At the top of a sconce's arm, this part carries the whole lamp on one axis. Heights are from its seat, upward.

- Below the seat: the arm, a tube 11 mm across with a mouth 9.1 mm wide and 5 mm deep, brazed on.
- On the seat: a cover's 0.6 mm floor with a 12.2 mm hole; a spacer, bore 12.4, up to 27.5 mm; a washer, bore 13, up to 30.5; a tray up to 32.5, with a 10.7 mm square hole.
- Then a cup's floor (0.5 mm, hole 10.3), a toothed washer (0.6), an M10 × 1 nut (3) and a socket bracket with a tapped hub 4 mm high.
- The tray must not turn when the owner twists the cage on it.
- A 6 mm wire sleeve passes through.
- Knock: 30 N sideways, 229 mm above the seat.
- Damp and warm; 20,000 a year.

Five loose pieces have to be centred, clamped by one nut and, in the tray's case, kept from turning. A long stem does all three. It is 12 mm across, which centres the cover with 0.1 mm a side, and rises 31.9 mm. That is 1.4 mm into the tray but 0.6 mm short of its top, so the nut squeezes the stack and never lands on the stem's shoulder.

Only the last 1.8 mm is milled to a 10.5 mm square, from just under the tray. The weakest section is the thread's root round the 7 mm bore: if it took the knock alone, 30 × 197 = 5.9 N m on 39 mm³ would give 150 MPa.

The M10 × 1 thread ends at 40.6 mm, flush with the bracket's hub. Below the seat are a 16.5 mm flange and a 9 × 4.5 mm spigot for brazing.

It is turned from free-cutting steel, with seat and spigot in one chucking so that the lamp stands true.

CAD program (CadQuery, mm):

```python
"""Lamp collar."""

import cadquery as cq

CUP_T = 0.5
TRAY_T = 2  # the floor carries the cage
BELL_Z = 65.5
BELL_H = 30.5
TRAY_Z = BELL_Z + BELL_H
FLOOR_Z = TRAY_Z + TRAY_T
COLLAR_D, COLLAR_H, COLLAR_ROUND = 16.5, 3, 2.2
SPIGOT_D = 9
SPIGOT_L = 4.5
THREAD_D = 10
THREAD_LEAD = 0.6
WIRE_BORE = 7
WIRE_LEAD = 0.3
KEY_FLATS = 10.5
KEY_H = 1.8
STEM_D = 12
STEM_KEYED = 1.4
STEM_NECK = BELL_H + STEM_KEYED
ARM_NUT_H = 3
STAR_T = 0.6
HUB_H = 4
SOCKET_Z = FLOOR_Z + CUP_T + STAR_T + ARM_NUT_H
STEM_END = SOCKET_Z + HUB_H - BELL_Z  # flush with the bracket's hub
neck_d = STEM_D
neck = STEM_NECK
end = STEM_END

collar = (
    cq.Workplane("XY")
    .circle(COLLAR_D / 2)
    .extrude(-COLLAR_H)
    .faces("<Z")
    .edges()
    .fillet(COLLAR_ROUND)
)
spigot = (
    cq.Workplane("XY", origin=(0, 0, -COLLAR_H))
    .circle(SPIGOT_D / 2)
    .extrude(-SPIGOT_L)
)
key = (
    cq.Workplane("XY", origin=(0, 0, neck))
    .circle(COLLAR_D / 2)
    .rect(KEY_FLATS, KEY_FLATS)
    .extrude(-KEY_H)
)
stem = cq.Workplane("XY").circle(neck_d / 2).extrude(neck).cut(key)
thread = (
    cq.Workplane("XY")
    .circle(THREAD_D / 2)
    .extrude(end)
    .faces(">Z")
    .edges()
    .chamfer(THREAD_LEAD)
)

result = (
    collar.union(spigot)
    .union(stem)
    .union(thread)
    .faces(">Z")
    .workplane(origin=(0, 0, end))
    .cskHole(WIRE_BORE, WIRE_BORE + 2 * WIRE_LEAD, 90)
)
```
